In the side of a robot's wrist, two equal spur gears pass the tool drive from one shaft to another 86 mm away. Each shaft is 12 mm thick, has a 4 x 4 x 10 key seated 2.5 mm deep, and takes an M5 screw and washer in its end. The gears run in a greased room 94 mm wide round each shaft and 22 mm deep. Counting from its floor, the shaft's spacer ends at 2 mm and the shaft itself at 13.5; the screw's head needs 6.2 mm under the cover.

Torque peaks at 14 N m, reversing, at 2,740 rpm. Teeth can't be ground after hardening, and a little play is allowed. With two in each robot, we make 1,000 a year.

Equal gears on 86 mm centres can have 43 teeth of module 2. Their tips are 90 mm across, which leaves 2 mm all round in the room. A face of 12 mm ends 0.5 mm past the shaft, so the end screw pulls on the gear and not on the shaft.

The tooth force is 14 / 0.043 ≈ 325 N, light for that face. The steel is 16MnCr5 for wear: hobbed, case-hardened, tumbled, with only the bore ground. Each tooth is 0.08 mm thin to give the pair play for what hardening moves.

The gear is a plain disc, with no hub, because the room is shallow. Its bore is 11.98, a press fit 0.02 tight. At a friction of 0.12 that holds about 35 N m, more than twice the peak, so the key is only a reserve. One blank and one hob setting serve both places.

The part in CadQuery (millimetres):

```python
"""Cross gear. z = 0 is its face on the spacer, 2 mm above the room's floor."""

import math
import cadquery as cq


def polar(radius, angle):
    return radius * math.cos(math.radians(angle)), radius * math.sin(math.radians(angle))


PRESS = 0.02
LEAD_IN = 0.8
SHAFT_KEY = 4, 4, 12, 2.5  # DIN 6885 A: width, height, shaft, seat; seat: its depth in the shaft
KEY_ROOM = 0.3
BACKLASH = 0.04
CROSS_GEAR = 2, 43, 12  # module, teeth, width


def half_tooth(module, teeth, angle, thinned, radius):
    """Half the angle (radians) of an involute tooth at that radius."""
    pitch = module * teeth / 2
    involute = lambda r: math.tan(a := math.acos(min(pitch * math.cos(math.radians(angle)) / r, 1))) - a
    return (math.pi * module / 2 - thinned) / (2 * pitch) + involute(pitch) - involute(radius)


def flank(module, teeth, backlash):
    """Radius and half angle of a gear's tooth of 20 degrees, at its root and at three points of its involute."""
    pitch = module * teeth / 2
    base, root, tip = pitch * math.cos(math.radians(20)), pitch - 1.25 * module, pitch + module
    half = lambda r: half_tooth(module, teeth, 20, backlash * module, r)
    start = max(base, root + 0.3 * module)
    return (root, half(start) + 0.12 * module / root), *((r, half(r)) for r in (start, (start + tip) / 2, tip))


def teeth_outline(rows, teeth):
    """So many teeth of that flank, the first one on +x."""
    outline = cq.Workplane("XY")
    for k in range(teeth):
        centre = k * 360 / teeth
        rise, fall = ([polar(r, centre + s * math.degrees(a)) for r, a in rows] for s in (-1, 1))
        outline = outline.lineTo(*rise[0]) if k else outline.moveTo(*rise[0])
        outline = (
            outline.lineTo(*rise[1])
            .threePointArc(rise[2], rise[3])
            .threePointArc(polar(rows[3][0], centre), fall[3])
            .threePointArc(fall[2], fall[1])
            .lineTo(*fall[0])
        )
    return outline.close()


def gear_bore(d, length):
    return [(d / 2 + LEAD_IN, 0), (d / 2, LEAD_IN), (d / 2, length - LEAD_IN), (d / 2 + LEAD_IN, length)]


def spur(gear, key):
    """A gear with its teeth from z = 0."""
    module, teeth, width = gear
    key_width, key_height, shaft, seat = key
    keyway_top = shaft / 2 - seat + key_height + KEY_ROOM
    way = (
        cq.Workplane("XZ")
        .polyline([(0, 0), *gear_bore(shaft - PRESS, width), (0, width)])
        .close()
        .revolve(360, (0, 0), (0, 1))
    )
    keyway = cq.Workplane("XY").box(keyway_top, key_width + PRESS, width, centered=(False, True, False))
    wheel = teeth_outline(flank(module, teeth, BACKLASH), teeth).extrude(width)
    return wheel.cut(way.union(keyway))


result = spur(CROSS_GEAR, SHAFT_KEY)
```
